Two hundred times a year this piece closes the open rear of a servo seat on a robot arm's shoulder. With x = 0 at the arm's turning axis and z from the table, the seat stands from z = 75.6 to 101: its front face, 33 mm wide, is at x = -48, bevels widen it to 46 mm at x = -43, it keeps that width back to x = -25.4, and there the servo's back lies bare at x = -18.05, down to z = 83.9, over a foot 31.9 mm wide. The servo, 32 mm wide with its axis at x = -30.4, z = 119, twists its case with up to 2.94 N m about y, and has screw holes at x = -40.65 and -20.15, at z = 90 on the +y side and 86.25 on the -y side. Its cables leave on the -y side at z = 104. The folded upper link, whose underside lies 12 mm from the axis from y = 17.6 outward, must be stopped when it slopes 15.9° down to the rear.

The twist tries to push the servo out of the seat's open back. I close it with a collar that holds seat and servo in one ring. It drops over the seat first, and the servo then slides down into both: its sockets stand out 1 mm too far for the ring to pass them later. At a lever of about 11.5 mm the push is 2.94 / 0.0115 = 256 N, shared by two side walls 2.35 mm thick and about 19 mm high beside the screw holes, so about 3 MPa. Printed in PLA on its lower rim, the ring takes that pull along its layers. The weak spot is the rear wall, 2.7 mm thick, which bends between its corners, and only the thinner side walls hold those. Each of its two ribs takes 128 N, 16.3 mm inward of the middle of a side wall, which makes some 2090 N mm for the two walls to share. The side wall has 25.4 x 2.35² / 6 = 23 mm³ against it; the rear wall, where two diamond holes leave 15.8 mm of its height, has 15.8 x 2.7² / 6 = 19 mm³. Shared as well as can be, that is 2090 / 42 = 50 MPa, about all that printed PLA bears, so at stall the ring as drawn has no margin of its own. The rear wall must become 4 mm thick, grown outward, and lose its holes: with 25.4 x 4² / 6 = 68 mm³ it bears even the whole 2090 N mm at 31 MPa.

Ribs press on the servo's back by 0.05 mm, and others just touch the seat's front face, so nothing rocks. The servo's own rear screws pass through the collar and keep it down, so it needs none itself.

At the +y rear corner a sloped pad rises 1.4 to 3.6 mm and catches the folded link. At stall it takes about 220 N on 31 mm², or 7 MPa. On the other side the rim dips 1.5 mm under the cables, and a clip holds the one that climbs past. Front and rear have diamond holes.

The part in CadQuery (millimetres):

```python
"""Shoulder motor holder."""

from math import copysign
import cadquery as cq

LIFT = 15.3
LIFT_X, LIFT_Z = -30.4, 119
OVERRUN = 0.6  # degrees from the end of a range to its printed stop, a little over the servo's backlash
SERVO_TAIL = 35.1
SERVO_W = 24.7
SERVO_DECK = 16
SERVO_STRIP = 17.1
STRIP_W = 14
MOUNT_Y = 10.25
MOUNT_DRIVEN = 29
MOUNT_IDLER = 32.75
FIT, SNUG, LEAD_IN = 0.15, 0.1, 0.5  # play a side to slide and to push, chamfer
POCKET_HALF = SERVO_DECK + SNUG  # a servo's pocket, across its screws
CRUSH_D, CRUSH, CRUSH_SPREAD, CRUSH_RAMP = 3, 0.05, 8, 2  # ribs that grip a servo, so that its case can't rock under torque
ARM_R, FORK_GAP = 12, 17.6  # a fork's end radius, and its inner faces from the middle
M2_CLEAR, M2_BORE, M2_SEAT = 2.2, 4.4, 18  # the seat's depth
CLIP_W = 11.6
CLIP_H = 3.7
CLIP_WAY = (6.4, 2.2)
CLIP_GAP = 1.8
DIAMOND, DIAMOND_PITCH = (4.8, 3.6), (9.6, 8)
FAR = 150  # a cut that goes right through
SPINE_X = -48
SPINE_Y = 23
SPINE_FACE_Y = 16.5
SPINE_BEVEL = 5
SHOULDER_TOP = 75.6
SEAT_TOP, CHEEK_X = 101, -25.4
COLLAR_X, COLLAR_Y, COLLAR_R, COLLAR_BEVEL = (-50.3, -15.2), 25.5, 7, 8.5
COLLAR_HOLES_Z, COLLAR_CLIP_Z, COLLAR_CLIP_SLOPE = 88.6, 95, 25
COLLAR_DIP = (20, 1.5)  # the near wall is lowered under the wires of servo 2

SEAT = cq.Location(cq.Plane((LIFT_X, 0, LIFT_Z), (0, 0, -1), (0, 1, 0)))  # the servo in the link that carries it
CLIP = cq.Location(  # x along the cable, z out of the face
    cq.Plane((COLLAR_X[1] - COLLAR_BEVEL / 2, COLLAR_BEVEL / 2 - COLLAR_Y, COLLAR_CLIP_Z), (-1, -1, 0), (1, -1, 0))
) * cq.Location((0, 0, 0), (0, 0, 1), -COLLAR_CLIP_SLOPE)


def block(x, y, z):
    """A box between limits; a single number stands for that much to either side."""
    spans = [sorted(v) if isinstance(v, tuple) else (-v, v) for v in (x, y, z)]
    origin = tuple(low for low, _ in spans)
    return cq.Workplane("XY", origin=origin).box(*(high - low for low, high in spans), centered=False)


def both_sides(half):
    """An outline that is symmetric about its first axis, from the points on one side."""
    return [*half, *((u, -v) for u, v in reversed(half) if v)]


def teardrop(d, length):
    """A bore along +z whose roof, toward -x, prints without support."""
    r = d / 2
    roof = [(0, 0), (-r * 0.7, r * 0.7), (-r * 1.25, r * 0.15), (-r * 1.25, -r * 0.15), (-r * 0.7, -r * 0.7)]
    return (
        cq.Workplane("XY").circle(r).extrude(length)
        .union(cq.Workplane("XY").polyline(roof).close().extrude(length))
    )


def screw_way(clear, bore, grip):
    """Clearance hole below z = 0 and counterbore above it."""
    return teardrop(bore, FAR / 3).union(cq.Workplane("XY").circle(clear / 2).extrude(-grip))


def servo_room(mouth):
    """The pocket for a servo, with channels for its strips, a lead-in at x = mouth and the ways for its screws."""
    half = SERVO_W / 2 + FIT
    length = (-SERVO_TAIL, SERVO_TAIL + FIT)
    lead_in = (
        cq.Workplane("YZ", origin=(mouth - LEAD_IN, 0, 0))
        .rect(2 * (half + 2 * LEAD_IN), 2 * (POCKET_HALF + 2 * LEAD_IN))
        .workplane(offset=2 * LEAD_IN)
        .rect(2 * half, 2 * POCKET_HALF)
        .loft()
    )
    room = (
        block(length, half, POCKET_HALF)
        .union(block(length, STRIP_W / 2 + 2 * FIT, SERVO_STRIP + 2 * FIT))
        .union(lead_in)
    )
    way = screw_way(M2_CLEAR, M2_BORE, M2_SEAT - SERVO_DECK)
    for y in (-MOUNT_Y, MOUNT_Y):
        room = room.union(way.translate((MOUNT_DRIVEN, y, M2_SEAT)))
        room = room.union(way.translate((MOUNT_IDLER, y, M2_SEAT)).rotate((0, 0, 0), (1, 0, 0), 180))
    return room


def crush_ribs(start, end, *faces):
    """Two ribs along x for each face at that y, which they grip from outside; both their ends are ramps."""
    r = CRUSH_D / 2
    rib = (
        cq.Workplane("XY")
        .polyline([(start, 0), (start, r - 2 * FIT), (start + CRUSH_RAMP, r), (end - CRUSH_RAMP, r), (end, r - 2 * FIT), (end, 0)])
        .close()
        .revolve(360, (0, 0, 0), (1, 0, 0))
    )
    limits = block((start, end), (min(0, *faces) - 1, max(0, *faces) + 1), FAR)
    return [
        rib.translate((0, y + copysign(r - CRUSH, y), side * CRUSH_SPREAD)).intersect(limits)
        for y in faces
        for side in (-1, 1)
    ]


def cable_clip(length, root=1.5):
    """Two hooks that face each other over a flat bus cable."""
    side = block(length / 2, CLIP_W, CLIP_H).edges("|Y").chamfer(0.6)
    return (
        block(length / 2, CLIP_W / 2, (-root, CLIP_H))
        .edges("|X and >Z").chamfer(1)
        .cut(block(length, CLIP_WAY[0] / 2, (0, CLIP_WAY[1])))
        .cut(block(length, CLIP_GAP / 2, (CLIP_H / 2, 2 * CLIP_H)))
        .intersect(side)
    )


def seat_plan(more):
    """The shoulder's servo seat from above: broad cheeks in front, narrow behind, where the collar bears on the servo."""
    rear, waist = LIFT_X + SERVO_W / 2 + more, POCKET_HALF - FIT + more
    return both_sides([
        (SPINE_X - more, SPINE_FACE_Y + more),
        (SPINE_X + SPINE_BEVEL - more, SPINE_Y + more),
        (CHEEK_X + more, SPINE_Y + more),
        (CHEEK_X + more, waist),
        (rear, waist),
    ])


def column(top):
    """The collar's outline, from the top of the shoulder up."""
    return (
        block(COLLAR_X, COLLAR_Y, (SHOULDER_TOP, top))
        .edges("|Z and <X").fillet(COLLAR_R)
        .edges("|Z and >X").chamfer(COLLAR_BEVEL)
    )


collar = column(SEAT_TOP).faces(">Z").edges().chamfer(0.8)

# the far arm of the folded upper arm lands on this pad, before anything touches the base
pad = (
    block((0, FAR), (FORK_GAP, FAR), (-FAR, -ARM_R))
    .rotate((0, 0, 0), (0, 1, 0), LIFT + OVERRUN)
    .translate((LIFT_X, 0, LIFT_Z))
    .intersect(block((COLLAR_X[1] - COLLAR_BEVEL, 0), FAR, (SEAT_TOP - 1, LIFT_Z)))
    .intersect(column(LIFT_Z))
)
collar = collar.union(pad)

dip_half, dip = COLLAR_DIP[0] / 2, COLLAR_DIP[1]
collar = collar.cut(
    cq.Workplane("XZ", origin=(LIFT_X - 1, 0, SEAT_TOP))
    .polyline([(-dip_half - dip, dip), (dip_half + dip, dip), (dip_half - dip, -dip), (-dip_half + dip, -dip)])
    .close()
    .extrude(FAR)
)

collar = collar.union(cq.Workplane(obj=cable_clip(8).val().moved(CLIP)))
collar = collar.cut(cq.Workplane("XY").polyline(seat_plan(FIT)).close().extrude(FAR))
collar = collar.newObject(collar.faces("<Z").val().innerWires()[0].Edges()).chamfer(LEAD_IN)

collar = collar.cut(cq.Workplane(obj=servo_room(LIFT_Z - SEAT_TOP).val().moved(SEAT)))
# on the servo's back, and on the spine's face
for rib in crush_ribs(LIFT_Z - SEAT_TOP + 1, SERVO_TAIL, -SERVO_W / 2, LIFT_X - SPINE_X + CRUSH):
    collar = collar.union(cq.Workplane(obj=rib.val().moved(SEAT)))

# two rows of four diamond holes, their long way upright
long, wide = DIAMOND
diamond = cq.Sketch().polygon([(long / 2, 0), (0, wide / 2), (-long / 2, 0), (0, -wide / 2), (long / 2, 0)])
collar = collar.cut(
    cq.Workplane(cq.Plane((LIFT_X, 0, COLLAR_HOLES_Z), (0, 0, 1), (1, 0, 0)))
    .rarray(*DIAMOND_PITCH, 2, 4)
    .placeSketch(diamond)
    .extrude(-COLLAR_X[0] / 2, both=True)
)

result = collar
```
